- Dark window over the light sensor of a camera face; it lets room light in and hides the board.
- Datum: the board's front face at the sensor's centre. z points outward, y away from the lens; mm.
- Face shell: a ball, radius 36.5 outside and 35 inside, centred at y -13.6, z -26. A 9.0 hole runs through it along z.
- A rib of the shell stands beside the piece on the lens side, 4.58 from its axis, from z 2.8 upward.
- Foam gasket on the board: 1.0 thick, with a 5.6 hole; to be squeezed by about a third. It keeps out light from lamps close by.
- The piece drops into the shell from behind, before the board is screwed on.
- Indoors, wiped clean. 50,000 needed a year.

Light must pass but the board must not show, so this is a cup of tinted polycarbonate with its closed end outward.

The board can hold it without glue. A flange 10.4 across stops against the inside of the shell, and the foot ends 0.65 above the board, which squeezes the 1.0 gasket by a third and presses the cup home. The front part is 8.9 across in the 9.0 hole.

The shell's ball is centred well to one side, so the front face slopes and the cap fits only one way round. A flat on the flange, 4.53 from the axis, lies along the shell's rib and sets that turn.

Inside it is hollowed to 7.2, wider than the gasket's hole, up to a roof 1.8 thick that follows the ball. A shallow ring groove in the front leaves about 1.4 there. Everything draws along z, so the mould needs no slide, and the gate is hidden at the foot.

The part in FreeCAD (millimetres):

```python
"""Sensor cap."""

import math

import FreeCAD as App
import Part
from FreeCAD import Vector

draft, fine_draft = 1, 0.6
face_r = 36.5
face_in_r = 35
sensor_d, sensor_at = 9, (0, 13.6)
foot_gap = 0.65
flat_from = 2.5
lamp_board_t = 1.6
lamp_board_z = 24.4
lamp_face_z = lamp_board_z + lamp_board_t


def lean(length, angle=draft):
    return abs(length) * math.tan(math.radians(angle))


def rod(d, start, way, length, angle=0):
    """A round pin of diameter d at start. It narrows on its way by the angle, or widens if that is negative."""
    if angle:
        return Part.makeCone(d / 2, d / 2 - lean(length, angle), length, start, way)
    return Part.makeCylinder(d / 2, length, start, way)


def ball(r, centre=Vector(0, 0, 0)):
    return Part.makeSphere(r, centre)


UP = Vector(0, 0, 1)


def insert_flat(d):
    """The cutter for the flange's flat, on the side toward the lens."""
    top, y = 12, -d / 2 - 0.03
    profile = Part.makePolygon([
        Vector(-d, -2 * d, top),
        Vector(-d, y, top),
        Vector(-d, y - lean(top - flat_from, fine_draft), flat_from),
        Vector(-d, -2 * d, flat_from),
        Vector(-d, -2 * d, top),
    ])
    return Part.Face(profile).extrude(Vector(2 * d, 0, 0))


def face_centre(at):
    """The centre of the shell's ball, seen from a piece that stands on the board at that place from the lens, with its y away from the lens."""
    return Vector(0, -math.hypot(*at), -lamp_face_z)


centre = face_centre(sensor_at)
tilt = math.asin(sensor_at[1] / face_r)
outward = Vector(0, math.sin(tilt), math.cos(tilt))

foot = Vector(0, 0, foot_gap)
cap = rod(sensor_d - 0.1, foot, UP, 12).common(ball(face_r, centre))
flange = rod(sensor_d + 1.4, foot, UP, 12, fine_draft).common(ball(face_in_r, centre))
cap = cap.fuse(flange).removeSplitter()
bore = rod(sensor_d - 1.8, Vector(0, 0, 0), UP, 12, draft).common(ball(face_in_r - 0.3, centre))
cap = cap.cut(bore).cut(insert_flat(sensor_d))
cap = cap.cut(Part.makeTorus(3.1, 0.9, centre + outward * (face_r + 0.35), outward))

result = cap.removeSplitter()
Part.show(result)
```
